Base of a covered linear module: it carries two guide rails, the bearing blocks and end plates, and bolts to the customer's machine. Datum: motor end x 0, screw axis y 0, underside z 0; length 450. Rails 15 wide at y ±24 stand on z 10 from x 96 to 436, with M5 threads underneath at x 116 and every 60. The −y rail is the master; the other follows the carriage. Blocks 62.9 wide also stand on z 10, with M5 threads at y ±24, x 7.5, 52, 72, 443. Two 6 m6 dowels at x 62, y ±24 bring in 1,357 N along x. The carriage, 110 wide, runs above z 52; below that it is ±31 wide to z 39, then ±41 to z 14. M5 nuts (DIN 557) slide along y ±35 below, M3 nuts (DIN 562) along both sides at z 5.5. Dry indoors; 1,200 a year.

A constant section with four nut slots, needed 1,200 times a year, is an extrusion: 6063-T6, sawn to 450, milled and anodised.

The channel is 94 wide and 51 high with 4 mm walls. That leaves 2 mm beside the carriage's feet, 1.5 mm beside its core at the lips and 1 mm under its wings.

An extruded face is not true enough for rails, so the seats carry 0.5 mm of stock and are milled to z 10 together with shoulders 63 apart. These centre the blocks with 0.05 mm a side and align the master rail. Along the +y rail the shoulder stands back 0.5 mm, so that rail can follow the carriage. A trough between the seats keeps the cut to two bands.

Screws enter from below. Their heads sink 5.5 deep, clear of the machine's face, and leave 4.5 mm of floor under them. The dowel holes are reamed 0.02 undersize to grip; thrust presses on them with about 13 MPa.

CAD program (CadQuery, mm):

```python
"""Base."""

import cadquery as cq

CLEARANCE = {3: 3.4, 4: 4.5, 5: 5.5}
COUNTERBORE = {4: 8, 5: 9.5}
LEAD_IN = 0.5  # chamfer on seats and pilots
DIE_R = 0.4  # least corner radius of the extrusions
SKIM = 0.5  # extruded stock on faces that are milled
FLUTE_R, FLUTE_DEPTH = 2, 0.2
FLUTE_PITCH = 2
LENGTH = 470
WIDTH = 94
PLATE_T = 10
BODY_L = LENGTH - 2 * PLATE_T
BASE_H = 51
BASE_TOP_R = 5
BASE_FOOT_R = 1.5
BASE_WALL = 4
LIP_Y, LIP_T = 32.5, 3
SEAT_Z = 10  # milled seat of rails, bearing blocks and motor plate
SHOULDER_Z = 12.5
RELIEF_X, RELIEF_W, RELIEF = 100, 20, 0.5  # the -y rail lies against its shoulder; the +y shoulder stands back, so that its rail follows the blocks
TROUGH_Y, TROUGH_Z = 14, 6
BASE_FLUTES = [z + k * FLUTE_PITCH for z in (10, 35) for k in range(5)]
SIDE_SLOT_Z = 5.5
SIDE_SLOT = dict(mouth=3.6, lip=1.5, width=5.9, depth=2.6)  # for DIN 562 M3 square nuts
FLOOR_SLOT_Y = 35
FLOOR_SLOT = dict(mouth=5.4, lip=2.5, width=8.5, depth=4.5)  # for DIN 557 M5 square nuts
FOOT_SCREW_Z = 5.5  # head seat of the M5 screws from below
RAIL_Y = 24
RAIL_W = 15
RAIL_L = 340
RAIL_HOLES = [20 + 60 * k for k in range(6)]
SHOULDER_Y = RAIL_Y + RAIL_W / 2
MOTOR_FOOT_X = 17.5
FIXED_X, FIXED_L = 56, 32
FIXED_FEET = (6, 26)
DOWEL_D = 6
DOWEL_LEAD_IN = 0.8
DOWEL_PRESS_D = DOWEL_D - 0.02  # undersize reamer: tight in the base, H7 in the block
TAIL_L = 12
TAIL_FOOT = 5
TAIL_X = LENGTH - PLATE_T - TAIL_L
RAIL_END_GAP = 2  # the rails' sawn ends stand clear of the tail block
RAIL_X = TAIL_X - RAIL_END_GAP - RAIL_L
SIDES = (-1, 1)


def pair(y, z):
    return [(side * y, z) for side in SIDES]


FEET_X = (MOTOR_FOOT_X, *(FIXED_X + x for x in FIXED_FEET), TAIL_X + TAIL_FOOT)
RAIL_SCREW_X = tuple(RAIL_X + x for x in RAIL_HOLES)
DOWEL_X = FIXED_X + FIXED_L / 2


def symmetric_outline(corners):
    """A section from the corners (y, z, radius) of its right half, bottom to top."""
    right = [(y, z) for y, z, _ in corners]
    left = [(-y, z) for y, z in reversed(right)]
    outline = cq.Sketch().polygon([*left, *right, left[0]])
    for y, z, radius in corners:
        if radius:
            for corner in pair(y, z):
                outline.vertices(cq.selectors.NearestToPointSelector((*corner, 0))).fillet(radius).reset()
    return outline


def t_slot(mouth, lip, width, depth):
    """Opens downward at the origin."""
    return symmetric_outline([(mouth / 2 + 1, -1, 0), (mouth / 2 + 1, 0, 0), (mouth / 2, 0, DIE_R), (mouth / 2, lip, DIE_R),
                              (width / 2, lip, DIE_R), (width / 2, lip + depth, DIE_R)])


side, inside = WIDTH / 2, WIDTH / 2 - BASE_WALL
channel = symmetric_outline([
    (side, 0, BASE_FOOT_R), (side, BASE_H, BASE_TOP_R), (LIP_Y, BASE_H, 1), (LIP_Y, BASE_H - LIP_T, 1), (inside, BASE_H - LIP_T, 2),
    (inside, SHOULDER_Z, 2), (SHOULDER_Y + LEAD_IN, SHOULDER_Z, DIE_R), (SHOULDER_Y - SKIM, SHOULDER_Z - LEAD_IN - SKIM, DIE_R),
    (SHOULDER_Y - SKIM, SEAT_Z + SKIM, DIE_R), (TROUGH_Y, SEAT_Z + SKIM, DIE_R), (TROUGH_Y, TROUGH_Z, 3)])
flutes = [place for z in BASE_FLUTES for place in pair(side + FLUTE_R - FLUTE_DEPTH, z)]
channel.push(flutes).circle(FLUTE_R, mode="s").reset()
base = cq.Workplane("YZ").placeSketch(channel).extrude(BODY_L)

side_slot, floor_slot = t_slot(**SIDE_SLOT), t_slot(**FLOOR_SLOT)
for s in SIDES:
    side_place = cq.Location(cq.Vector(s * side, SIDE_SLOT_Z, 0), cq.Vector(0, 0, 1), s * 90)
    floor_place = cq.Location(cq.Vector(s * FLOOR_SLOT_Y, 0, 0))
    base = base.cut(cq.Workplane("YZ").placeSketch(side_slot.moved(side_place)).extrude(BODY_L))
    base = base.cut(cq.Workplane("YZ").placeSketch(floor_slot.moved(floor_place)).extrude(BODY_L))

base = base.cut(
    cq.Workplane("XY", origin=(0, 0, SEAT_Z))
    .box(BODY_L, 2 * SHOULDER_Y, SHOULDER_Z, centered=(False, True, False))
)
base = base.cut(
    cq.Workplane("XY", origin=((RELIEF_X + TAIL_X) / 2 - PLATE_T, SHOULDER_Y + RELIEF - RELIEF_W / 2, SEAT_Z))
    .slot2D(TAIL_X - RELIEF_X + RELIEF_W, RELIEF_W)
    .extrude(SHOULDER_Z)
)

underside = cq.Workplane(cq.Plane(origin=(0, 0, 0), xDir=(1, 0, 0), normal=(0, 0, -1)))
base = (
    base.copyWorkplane(underside)
    .pushPoints([(x - PLATE_T, s * RAIL_Y) for x in FEET_X + RAIL_SCREW_X for s in SIDES])
    .cboreHole(CLEARANCE[5], COUNTERBORE[5], FOOT_SCREW_Z, depth=SEAT_Z)
)
base = (
    base.copyWorkplane(underside)
    .pushPoints([(DOWEL_X - PLATE_T, s * RAIL_Y) for s in SIDES])
    .cskHole(DOWEL_PRESS_D, DOWEL_PRESS_D + 2 * DOWEL_LEAD_IN, 90, depth=SEAT_Z)
)

result = base
```
